Background: the spray tank of a farm drone is filled and cleaned by hand from above. The tank's top has a 127 mm hole with a strainer hanging in it, and this neck stands round both and takes the screw cap. Heights are measured from the neck's top.

Requirements:
- Tank top: HDPE, 3.2 mm wall, flat for at least 140 mm all round the hole's centre, 26 mm below the neck's top.
- Strainer: its rim is 150 mm across and must lift out.
- Cap: internal thread 196 mm with 4 mm pitch, from the neck's top down to 14 mm. The cap's rim hangs 20 mm down.
- Gasket in the cap: 180 mm inside, 192.5 outside, 5 mm thick, to be squeezed by 1 mm.
- The tank is vented, so pressure stays low.
- Spray chemicals; opened many times a day.
- Yearly number: 20,000.

HDPE lets the neck be welded to the tank without glue or a seal. Its foot is a ring from 187.6 to 212 mm across, so the weld is 12 mm wide. The flange is only 2.5 mm thick and stays 3.5 mm below the cap's rim, so the cap always closes on the gasket and not on the flange.

The top is a lip 2.2 mm wide. A narrow lip sinks into the gasket with little effort on the cap, and from 186.8 to 191.2 mm across it lies fully on the rubber.

The thread starts 3 mm below the lip and ends at 17 mm, while the cap's ends at 14. The cap therefore has 3 mm to spare when the gasket takes a set. Above the thread the neck is slimmer, which lets the cap drop on and find its start.

The ring is injection-moulded with a wall of about 4 mm and a slight taper, and the coarse thread is cut on a lathe. The bore of about 187 mm clears the strainer easily.

The part in CadQuery (millimetres):

```python
"""Filler neck. Welded onto the tank; z = 0 is its top."""

import cadquery as cq

TANK_TOP = 712
NECK_D = 196
NECK_TOP = 738
TAPER = 0.065  # draft each way from its size, over a thread that is cut on a moulding

NECK_LIP = NECK_D / 2 - 2.4
NECK_THREAD = (-3, -17)

r, foot = NECK_D / 2, TANK_TOP - NECK_TOP

result = (
    cq.Workplane("XZ")
    .polyline([
        (r - 4.2, foot),
        (r + 8, foot),
        (r + 7.9, foot + 2.5),
        (r + 2 * TAPER, foot + 2.5),
        (r - TAPER, NECK_THREAD[0]),
        (NECK_LIP + 0.1, NECK_THREAD[0]),
        (NECK_LIP, 0),
        (r - 4.6, 0),
    ])
    .close()
    .revolve(360, (0, 0, 0), (0, 1, 0))
)
```
